Design the housing round a force sensor, five a year, that keeps out splashes (IP54) yet never touches the moving ring. Heights count from the lower end of the fixed ring, which is 75.9 mm across and 11 mm high and carries the housing. The moving ring, 72 mm across, ends at 44 mm and shifts by up to 0.05 mm and tilts by up to 0.1°. A soft sealant, 2 mm wide and 1.5 deep on a 2.5 mm foam cord, closes the joint round its top.

A cable socket, M10 × 0.5 with a flat 4.5 mm from its centre, goes in from inside at a height of 21 mm, at 0°. Its flange and nut are 12 mm across and grip a wall of 2.3 mm. Two M2.5 screws enter the fixed ring at 5.5 mm, at 30° and 150°. Neighbours leave room from 1 mm below the datum to 45.5 mm above it.

A round cover with two accurate bores is lathe work, so I turn it from 6061 tube, mill the socket's seat, drill it and anodise it black.

It is 80 mm outside and 44 mm high, flush with the moving ring. A 76 mm bore, 11 mm deep, slips over the fixed ring, and its shoulder rests on that ring's top. Above, the bore is 73.6 mm: 0.8 mm clear of a ring whose edge moves by about 0.1, tilt included.

At the top the bore opens to 76 mm over the last 4 mm, which is the 2 mm joint. The ledge below carries the 2.5 mm cord, and 1.5 mm of sealant fills the rest.

A round wall would not seal against a flat flange. Spot faces of 13 mm, inside and out, leave 2.3 mm of flat wall between them. The socket's hole has 0.1 mm of play and a matching flat, so the socket cannot turn as its nut is tightened. Two 2.9 mm holes pass the screws. Bare metal joints would let water creep in, so the seat on the fixed ring, the socket's flange and both screws are bedded in sealant.

The part in CadQuery (millimetres):

```python
"""Sleeve. z = 0 is its lower end, level with that of the fixed ring; RING_H, SLEEVE_SCREW_Z and SOCKET_Z count from SEGMENT_H below that."""

import math
import cadquery as cq

LEAD_IN = 0.5
SEGMENT_H = 3
RING_H = 14
SMALL_CLEAR = 2.9
SMALL_LENGTH = 6
SEAL_D, SEAL_T, BACKING_CORD = 76, 1.5, 2.5  # the joint is 2 wide
SLEEVE_D, SLEEVE_H, SLEEVE_EDGE = 80, 44, 0.8
SLEEVE_BORE, SLEEVE_SEAT = 73.6, 76  # 0.8 clear of the moving ring
SLEEVE_SCREW_ANGLES, SLEEVE_SCREW_Z = (30, 150), 8.5  # two screws hold and clock it on the fixed ring
SOCKET_Z, SOCKET_FACE, SOCKET_SPOT_D = 24, 39.3, 13
SOCKET_THREAD = 10
SOCKET_FLAT = 4.5
SOCKET_DEPTH = 10
SOCKET_WALL, SOCKET_PLAY, SOCKET_HOLE_R = 2.3, 0.1, 1.6  # between the two spot faces; round the socket; corners of its hole


def polar(radius, angle, z=0):
    return cq.Vector(radius * math.cos(math.radians(angle)), radius * math.sin(math.radians(angle)), z)


def radial(radius, angle, z):
    """A place on a round side; z points outward."""
    return cq.Plane(origin=polar(radius, angle, z), xDir=polar(1, angle + 90), normal=polar(1, angle))


def turned(points):
    """Round piece from the (radius, z) corners of its half section."""
    return cq.Workplane("XZ").polyline(points).close().revolve(360, (0, 0, 0), (0, 1, 0))


def socket_hole(plane):
    """The round hole with a flat, which lies toward -y of the plane."""
    r, flat = SOCKET_THREAD / 2 + SOCKET_PLAY, SOCKET_FLAT + SOCKET_PLAY
    half = math.sqrt(r**2 - flat**2)
    return (
        cq.Workplane(plane)
        .moveTo(-half, -flat)
        .lineTo(half, -flat)
        .threePointArc((0, r), (-half, -flat))
        .close()
        .extrude(-SOCKET_WALL)
        .edges("|X and <Z")
        .fillet(SOCKET_HOLE_R)
    )


e, c, seat, ledge = SLEEVE_EDGE, LEAD_IN, RING_H - SEGMENT_H, SLEEVE_H - SEAL_T - BACKING_CORD
sleeve = turned([
    (SLEEVE_SEAT / 2 + c, 0), (SLEEVE_D / 2 - e, 0), (SLEEVE_D / 2, e), (SLEEVE_D / 2, SLEEVE_H - e), (SLEEVE_D / 2 - e, SLEEVE_H),
    (SEAL_D / 2, SLEEVE_H), (SEAL_D / 2, ledge), (SLEEVE_BORE / 2, ledge), (SLEEVE_BORE / 2, seat + c), (SLEEVE_BORE / 2 + c, seat), (SLEEVE_SEAT / 2, seat), (SLEEVE_SEAT / 2, c)])

# a spot face on each side of the wall
face = radial(SOCKET_FACE, 0, SOCKET_Z - SEGMENT_H)
sleeve = (
    sleeve
    .cut(cq.Workplane(face).circle(SOCKET_SPOT_D / 2).extrude(SOCKET_DEPTH))
    .cut(cq.Workplane(face).workplane(offset=-SOCKET_WALL).circle(SOCKET_SPOT_D / 2).extrude(-SOCKET_DEPTH))
    .cut(socket_hole(face))
)

for a in SLEEVE_SCREW_ANGLES:
    place = radial(SLEEVE_D / 2, a, SLEEVE_SCREW_Z - SEGMENT_H)
    sleeve = sleeve.cut(cq.Workplane(place).circle(SMALL_CLEAR / 2).extrude(SMALL_LENGTH / 2, both=True))

result = sleeve
```
